In a toggle clamp, a pair of these struts works side by side in a 4.05 mm gap and holds two 4.9 mm rivets 12.52 mm apart against 2.05 kN of compression, shared equally. The struts turn on both rivets, by up to 63° on the base. With the clamp open, the edge of the pressing arm comes within 6.7 mm of the centre of one rivet. The pivots are greased at assembly and see workshop dust and oil. At two per clamp, 400,000 are needed a year.

Two flat plates of 2 mm strip fill the 4.05 mm gap and leave 0.05 mm for plating, so no spacers are needed. Each is pierced and blanked from S355 and zinc plated, with no bends.

The outline is a plain slot shape with 5.2 mm end radii, which passes the arm with 1.5 mm to spare. Beside each 5 mm hole 2.7 mm of steel is left, more than the strip's thickness, so the web blanks cleanly. A plate carries 1.02 kN. The rivets push on the inner sides of the holes, so the load crosses the full width between them: 1,020 / (10.4 × 2) = 49 MPa there, and 104 MPa where the rivet bears.

The holes give the rivets 0.1 mm to turn. Under compression each rivet moves 0.05 mm toward the middle of the plate, so I pierce the holes 12.62 mm apart. Loaded, the rivets then stand at the 12.52 mm asked. Both holes are pierced at one stroke to hold that distance.

The part in CadQuery (millimetres):

```python
"""Link."""

from math import dist
import cadquery as cq

T = 2
PIVOT_Z, PIVOT_SPAN, HEEL = 21, 26, 11.8
KNEE = (14.4, -7.1)  # C from B; locked, it lies 0.5 past the line BD
A, D = (-PIVOT_SPAN / 2, PIVOT_Z), (PIVOT_SPAN / 2, PIVOT_Z)
B = (A[0], PIVOT_Z + HEEL)
C = (B[0] + KNEE[0], B[1] + KNEE[1])
EYE_R = 5.2
PIVOT_D, PIVOT_PLAY = 5, 0.1  # bar and links alone have play; the rivets are fast in base and handle
TAKE_UP = PIVOT_PLAY / 2  # the holes of bar and links are set off against the load, so that the bar is level when it clamps

link = (
    cq.Workplane("XY")  # two like plates fill the gap
    .slot2D(dist(C, D) + 2 * EYE_R, 2 * EYE_R)
    .extrude(T)
    .faces(">Z")
    .workplane()
    .rarray(dist(C, D) + 2 * TAKE_UP, 1, 2, 1)
    .hole(PIVOT_D)
)

result = link
```
